When a cylinder's piston reaches the end of its stroke, a soft ring takes the last contact with the cap. The ring sits on the piston's flat face, which is 28.4 mm across, in a groove 14.6 mm in diameter and 2.5 mm wide. To get there it has to pass over a 16 mm spear. The cap meets it with a flat ring from 22.1 to 30.9 mm in diameter. At rest the air presses the two together with up to 804 N. On reversal, air arrives from inside the cap's ring and must reach the whole 32 mm piston at once. It works in grease between 0 and 80 °C; 40,000 a year.

Fitting over the spear stretches the bore from 14.6 to 16 mm, nearly 10%, so the material must be elastic as well as tough. Polyurethane (TPU) is both, and it moulds in a simple tool that parts at the plain face.

The ring fills the 2.5 mm groove and is 26.5 mm across, inside the piston's face. It meets the cap between 22.1 and 25.9 mm. Less the notches, that is about 110 mm², or 7 MPa at 804 N; how far it compresses is to be tested.

A plain ring would seal against the cap. Air would then act only inside 22.1 mm, on 384 of the 804 mm², and the piston would start weakly. Six notches, 2.5 mm wide and 0.7 mm deep, cross the contact face and let the air out to the bore. Their flared sides release from the mould.

CAD program (CadQuery, mm):

```python
"""Bumper."""

from math import radians, tan
import cadquery as cq

STROKE = 100
BODY_L = 94 + STROKE
CAP_L = 26
BARREL_L = BODY_L - 2 * CAP_L
EDGE = 0.3
SPIGOT_L = 6
PISTON_L = 25
BUMPER_T = (BARREL_L - STROKE - 2 * SPIGOT_L - PISTON_L) / 2
BUMPER_D, BUMPER_BORE = 26.5, 14.6
VENTS, VENT_W, VENT_DEPTH = 6, 2.5, 0.7  # notches across the contact face


def half_section(*points):
    """Half the section of a round piece, from (diameter, z) points."""
    return cq.Workplane("XZ").polyline([(d / 2, z) for d, z in points]).close()


flare = VENT_DEPTH * tan(radians(15))
bumper = half_section(
    (BUMPER_BORE, 0), (BUMPER_D, 0), (BUMPER_D - 2 * EDGE, BUMPER_T), (BUMPER_BORE, BUMPER_T)
).revolve(360, (0, 0, 0), (0, 1, 0))

# Notches let air onto the whole piston while it rests on the cap
notch = (
    cq.Workplane("YZ")
    .polyline([
        (-VENT_W / 2, BUMPER_T - VENT_DEPTH),
        (VENT_W / 2, BUMPER_T - VENT_DEPTH),
        (VENT_W / 2 + flare, BUMPER_T),
        (-VENT_W / 2 - flare, BUMPER_T),
    ])
    .close()
    .extrude(BUMPER_D)
)
for k in range(VENTS):
    bumper = bumper.cut(notch.rotate((0, 0, 0), (0, 0, 1), k * 360 / VENTS))

result = bumper
```
